- Job: holds both hinge pins of a pool robot's filter lid under the deck.
- Datum: the pin axis at the robot's middle; x across, y aft, z up.
- Pins: two, 3 x 32 mm, centred at x = ±29. They are pushed in from the sides before the bracket goes up.
- Lid: two necks, 24.7 mm wide at the pins and 5 mm thick, with eyes 6.8 mm across, centred at x = ±29. Shut, they run down from the pin and lean 16.5° forward. Open by 110°, they point aft.
- Deck: four bosses at x = ±9 and ±49, y = 0, ending at z = -6.5. They are 6.5 mm across, with pilot holes for 2.9 mm screws. The skin's underside is at z = 3.7.
- Load: a knock on the open lid levers the pins down with 210 N in all.
- Wet with pool water; 20,000 a year.

Each pin wants support on both sides of its neck, so the bracket is a comb: a 109 x 24 x 3.5 mm plate with two 26 mm slots, open to the rear, and an ear at each slot's edge. The slots start 10 mm ahead of the pins, which clears the necks when they lean forward.

Every ear stands about 5 mm from a screw, so the load bends little of the plate. An ear carries 210 / 4 = 53 N. On a 3 mm pin through 3 mm of wall that is 6 MPa. Glass-filled polypropylene bears this and doesn't mind chlorine.

The ears end 0.3 mm under the skin. Their 3.1 mm holes are formed by core pins in the injection mould.

Nothing clips the pins. Once the bracket is up, the deck's bosses stand about 0.6 mm from each pin's ends and keep it in.

The model, in CadQuery:

```python
"""Hinge bracket. A comb with a pair of ears round each swan neck. The deck's boss beside each ear takes a screw and keeps the pin in.
The program measures from the middle of the robot's front axle, so the pin axis lies at y = 129, z = 181.5."""

from math import radians, tan
import cadquery as cq

DRAFT = 1
SMALL = (2.9, 9.5, 2.3, 3.2, 6.5)
HINGE_Y = 129
HINGE_Z = 181.5
HINGE_X = 16
ARM_T = 26
HINGE_SCREWS, BRACKET_Z, BRACKET_T, HINGE_SEAT_D = [(9, HINGE_Y), (49, HINGE_Y)], 175, 3.5, 3.1
SIDES = (1, -1)


def both(points):
    """Each point on the left and on the right."""
    return [(s * x, *rest) for x, *rest in points for s in SIDES]


def pad(x, y, root, tip, w, l, r, draft=DRAFT):
    """A rib or block: w by l with corners r at its tip, wider at its root."""
    grow = (tip - root) * tan(radians(draft))
    outline = cq.Sketch().rect(w + 2 * grow, l + 2 * grow).vertices().fillet(r + grow)
    return cq.Workplane("XY", origin=(x, y, root)).placeSketch(outline).extrude(tip - root, taper=draft)


foot, middle = BRACKET_Z - BRACKET_T, HINGE_X + ARM_T / 2
plate_w = 2 * HINGE_SCREWS[-1][0] + 11

bracket = (
    cq.Workplane("XY", origin=(0, HINGE_Y - 7, foot))
    .box(plate_w, 24, BRACKET_T, centered=(True, True, False))
    .edges("|Z")
    .fillet(2)
)
openings = (
    cq.Workplane("XY", origin=(0, 0, foot))
    .pushPoints(both([(middle, HINGE_Y)]))
    .rect(ARM_T, 20)
    .pushPoints(both(HINGE_SCREWS))
    .circle(SMALL[3] / 2)
    .extrude(BRACKET_T)
)
bracket = bracket.cut(openings)

for s in SIDES:
    for u in SIDES:
        ear_x = s * (middle + u * (ARM_T / 2 + 1.7))
        bracket = bracket.union(pad(ear_x, HINGE_Y - 5, BRACKET_Z, HINGE_Z + 3.4, 3, 19, 1))

hinge_pin_hole = (
    cq.Workplane("YZ", origin=(0, HINGE_Y, HINGE_Z))
    .circle(HINGE_SEAT_D / 2)
    .extrude(HINGE_X + ARM_T + 5, both=True)
)
result = bracket.cut(hinge_pin_hole)
```
